Fingers turn this ring to set the drag of an arm joint. It sits between two 34 mm round links whose faces are 12 mm apart; heights count from the fixed link's face. The fixed body carries an M30 × 1 male thread up to 4.55 mm, then a 24.4 mm tube. The ring's travel must end on two stops: the thread's end face at 4.55 mm, and a 26.1 mm collar whose underside is at 6.45 mm. A wave spring, 31.6 outside, 26.4 inside, 2.2 mm high when free and 430 N/mm stiff, rests against a plate at 7.9 mm. The ring must press it from fully free, with 0.15 mm to spare, up to 320 N. Beyond the spring lies a stack of brake discs, 31.7 mm across, that should be covered against drips and fingers. The ring may touch neither link. Yearly need: 900.

320 N on a 430 N/mm spring is 0.75 mm of squeeze. With 0.15 mm of free play the ring must travel 0.9 mm, or 324° on a 1 mm pitch. The stops are 1.9 mm apart, which leaves exactly 1 mm for the lip that runs between them and pushes the spring.

The lip's 24.6 mm bore clears the tube but catches both stops. The spring bears mostly near the lip's root, so the thin lip is hardly bent. Beyond it, a skirt bored to 32 mm covers spring and discs.

The ring is 10.8 mm wide. In mid-travel it stands 0.6 mm off each link, and at the ends still 0.15 mm. Its outside is flush with the links at 34 mm, with 60 herringbone ridges 0.3 mm deep for the fingers.

I turn it from 6061: thread, lip and knurl share one chucking, and the skirt is bored from the other end. It is anodised black with the thread masked, and the thread runs in grease.

The model, in CadQuery:

```python
"""Damping wheel."""

from math import cos, radians, sin
import cadquery as cq

HUB_D, JOINT_GAP = 34, 12
WHEEL_PLAY, WHEEL_RIDGES, KNURL_DEPTH, KNURL_TWIST, WHEEL_EDGE = 0.6, 60, 0.3, 18, 0.3
WHEEL_THREAD = 30
WHEEL_RELIEF = (30.4, 3.5)
LIP_Z = (5, 6)
LIP_BORE = 24.6
SKIRT_BORE = 32
HUB_R = HUB_D / 2


def polar(r, angle):
    """A point r from the origin, turned by angle from +y."""
    return -r * sin(radians(angle)), r * cos(radians(angle))


def turn(outside, inside):
    """A round body from its outside and inside lines, (radius, z), each rising."""
    return cq.Workplane("XZ").polyline([*outside, *inside[::-1]]).close().revolve(360, (0, 0), (0, 1))


def shaft(d, z0, z1, first=0.0, last=0.0):
    """A length of a turned line, with a chamfer at its first and last end (negative in a bore)."""
    r = d / 2
    return ([(r - first, z0), (r, z0 + abs(first))] if first else [(r, z0)]) + ([(r, z1 - abs(last)), (r - last, z1)] if last else [(r, z1)])


WHEEL_Z = (WHEEL_PLAY, JOINT_GAP - WHEEL_PLAY)
WHEEL_OUTSIDE = shaft(HUB_D, *WHEEL_Z, WHEEL_EDGE, WHEEL_EDGE)
WHEEL_INSIDE = [*shaft(WHEEL_THREAD, WHEEL_Z[0], WHEEL_RELIEF[1]), *shaft(WHEEL_RELIEF[0], WHEEL_RELIEF[1], LIP_Z[0]), *shaft(LIP_BORE, *LIP_Z), *shaft(SKIRT_BORE, LIP_Z[1], WHEEL_Z[1], 0, -0.15)]

step, middle = 360 / WHEEL_RIDGES, sum(WHEEL_Z) / 2
ridges = [polar(HUB_R + (0.15 if k % 2 else -KNURL_DEPTH), k * step / 2) for k in range(2 * WHEEL_RIDGES)]

# herringbone knurl
knurl = (
    cq.Workplane("XY", origin=(0, 0, middle))
    .polyline(ridges)
    .close()
    .twistExtrude(middle, KNURL_TWIST)
    .mirror("XY", (0, 0, middle), union=True)
)

result = turn(WHEEL_OUTSIDE, WHEEL_INSIDE).intersect(knurl)
```
